A small quadcopter's camera looks out through this piece, the visible front of its nose. It also carries the window and keeps a decorative ring in place. The lens axis is the datum, with z = 0 at the front face and positive outward.

- Ring: 19.8 mm bore down to a ledge at z = -2.25, then 17.9 mm bore to its back at z = -3.3. Hold it back against its seat there.
- Window: glass disc, 9.5 mm across and 0.7 mm thick. The lens barrel behind it starts at z = -3.5.
- View: keep a cone of 50° half angle clear, starting on the axis at z = -4.
- Carrier behind: two round sockets at x = ±7.3, 3.1 mm wide, with floors at z = -6.9. Each floor has a 1.6 mm through hole and a seat at z = -8 for the head of a 1.4 × 6 screw.
- Dry use; 100,000 a year.

No fixing should show from the front, so the carrier's holes are used from behind. Two bosses, 2.85 mm across at their ends, drop into the sockets and take the 1.4 mm screws in 1.1 mm pilots. From the boss end at z = -6.7 to the screw tip at z = -2 there is 4.7 mm of engagement.

The outer rim is 19.6 mm across and ends at z = -2.25, where it presses on the ring's ledge. The screws hold the ring too: the bosses end 0.2 mm short of the socket floors, so the screws pull the rim onto the ledge. If the bosses reached the floors at z = -6.9, one moulded a few hundredths of a millimetre long would take the screw's pull and leave the ring loose. The glass is glued from behind into a pocket with 0.1 mm of radial room. Its back lies at z = -3.1, leaving 0.4 mm to the lens barrel.

The opening widens from 8.2 to 12.9 mm in four steps. Its front edge lies 58° off the axis as seen from z = -4, outside the required cone.

It is injection moulded in ABS. The face is 1.1 mm thick between rim and window seat, and bosses and pocket have draft to leave the mould along the lens axis.

The model, in CadQuery:

```python
"""Lens face."""

import cadquery as cq

WALL = 1.1
SMALL_PILOT = 1.1
FACE_R = 9.8
MOUTH_R = 6.45
EYE_R = 4.1
EYE_DEPTH = 2.1
RING_LEDGE = 2.25
WINDOW_D = 9.5
WINDOW_THICK = 0.7
LENS_SCREW_X = 7.3
LENS_SCREW_DEPTH = 8
LENS_BOSS_D, WINDOW_DEPTH = 2.85, 2.4


def pegs(at, diameter, true_z, other_z, draft):
    """Upright pins whose diameter holds at true_z; they narrow by the draft toward other_z."""
    return (
        cq.Workplane("XY", origin=(0, 0, true_z))
        .pushPoints(at)
        .circle(diameter / 2)
        .extrude(other_z - true_z, taper=draft)
    )


steps, ledge, glass = 4, RING_LEDGE, WINDOW_DEPTH
tread, rise = (MOUTH_R - EYE_R) / steps, EYE_DEPTH / steps
stair = [p for k in range(steps) for p in ((MOUTH_R - k * tread, -k * rise), (MOUTH_R - (k + 0.45) * tread, -(k + 1) * rise))]
boss = [(side * LENS_SCREW_X, 0) for side in (1, -1)]

face = (
    cq.Workplane("XZ")
    .polyline([
        *stair,
        (EYE_R, -EYE_DEPTH),
        (EYE_R, -glass),
        (WINDOW_D / 2 + 0.1, -glass),
        (WINDOW_D / 2 + 0.15, -glass - WINDOW_THICK),
        (5.8, -glass - WINDOW_THICK),
        (7, -WALL),
        (FACE_R - 1.1, -WALL),
        (FACE_R - 1, -ledge),
        (FACE_R, -ledge),
        (FACE_R, -0.15),
        (FACE_R - 0.15, 0),
    ])
    .close()
    .revolve(360, (0, 0), (0, 1))
)
# they end 0.2 short of the socket floors, so that the screws press the rim on the ring
face = face.union(pegs(boss, LENS_BOSS_D, -LENS_SCREW_DEPTH + WALL + 0.2, -WALL + 0.1, -0.5))
face = face.cut(pegs(boss, SMALL_PILOT, -LENS_SCREW_DEPTH, -WALL - 0.2, 0.5))

result = face
```
